A glass thermometer with a stem of 6 to 7 mm enters a hot bath through a gland in the lid, and this part closes the gland by hand. The gland body is 25 mm across. Measured down from its top face, it has an M12 × 1 thread for 8 mm, then an 11 mm bore to a flat seat at 10 mm, where an O-ring of 6 mm inside diameter and 2 mm cord lies. Tightening must press the ring lightly onto the stem, with travel in reserve, and never load the glass sideways. Steam and oil vapour rise from below; we build 300 a year.

The cap is a hollow screw that pushes on the O-ring. I turn it from free-cutting brass, which runs smoothly in a stainless thread where stainless on stainless could seize, and nickel plate it against steam.

Below the head it is 9.8 mm long: an M12 × 1 thread to 7.5 mm, then a plain 10.5 mm nose that enters the 11 mm bore. With the head 1.5 mm above the body, the nose stands 1.7 mm over the seat and squeezes the 2 mm cord by 15%. Those 1.5 mm keep the head off the body, but the rubber stops the cap sooner. Round a 6 mm stem the ring's 79 mm³ fill the 11 mm bore, 66.8 mm² of free area, when the nose stands 1.2 mm over the seat. The reserve for a thin stem is therefore about 0.5 mm, or half a turn. That is enough, as the ring already reaches from stem to bore at about 1.4 mm. The thread relief is 1.5 mm wide, like the gap under the head, so 6 mm of thread is engaged.

The bore is 7.3 mm, 0.3 mm over the thickest stem, so only rubber grips the glass. A countersink 14 mm wide guides the thermometer's tip in. The head matches the body's 25 mm, is 6 mm high, and has 2 mm radii for the fingers.

CAD program (FreeCAD, mm):

```python
"""Gland cap."""

import math

import FreeCAD as App
import Part
from FreeCAD import Vector

GLAND_D = 25
GLAND_BORE = 7.3
GLAND_H = 14
GLAND_SEAT = 4
GLAND_GAP = 1.5
GLAND_CAP_H = 6
GLAND_CAP_L = GLAND_H + GLAND_GAP - GLAND_SEAT - 1.7  # squeezes the 2 mm cord by 15%


def turned(*points):
    """A body of revolution about z, from (diameter, z) corners."""
    corners = [(0, points[0][1]), *points, (0, points[-1][1]), (0, points[0][1])]
    profile = Part.makePolygon([Vector(d / 2, 0, z) for d, z in corners])
    return Part.Face(profile).revolve(Vector(0, 0, 0), Vector(0, 0, 1), 360)


def relief(pitch):
    """Width of a thread's relief groove."""
    return 1.5 if pitch <= 1 else 2.5


def threaded(d, pitch, length):
    """Corners of a male thread under a shoulder at z = 0: lead-in, thread, relief."""
    core = round(d - 1.4 * pitch, 1)
    return [(core, -length), (d, (d - core) / 2 - length), (d, -relief(pitch)), (core, -relief(pitch)), (core, 0)]


blank = turned((10.5, -GLAND_CAP_L), *threaded(12, 1, 7.5), (GLAND_D, 0), (GLAND_D, GLAND_CAP_H))
rims = [
    e for e in blank.Edges
    if isinstance(e.Curve, Part.Circle) and abs(e.Curve.Radius - GLAND_D / 2) < 1e-6
]
cap = blank.makeFillet(2, rims)

bore = Part.makeCylinder(GLAND_BORE / 2, GLAND_CAP_L + GLAND_CAP_H, Vector(0, 0, -GLAND_CAP_L))
csk_depth = 7 / math.tan(math.radians(120 / 2))
csk = Part.makeCone(0, 7, csk_depth, Vector(0, 0, GLAND_CAP_H - csk_depth))
cap = cap.cut(bore).cut(csk)

result = cap
Part.show(result)
```
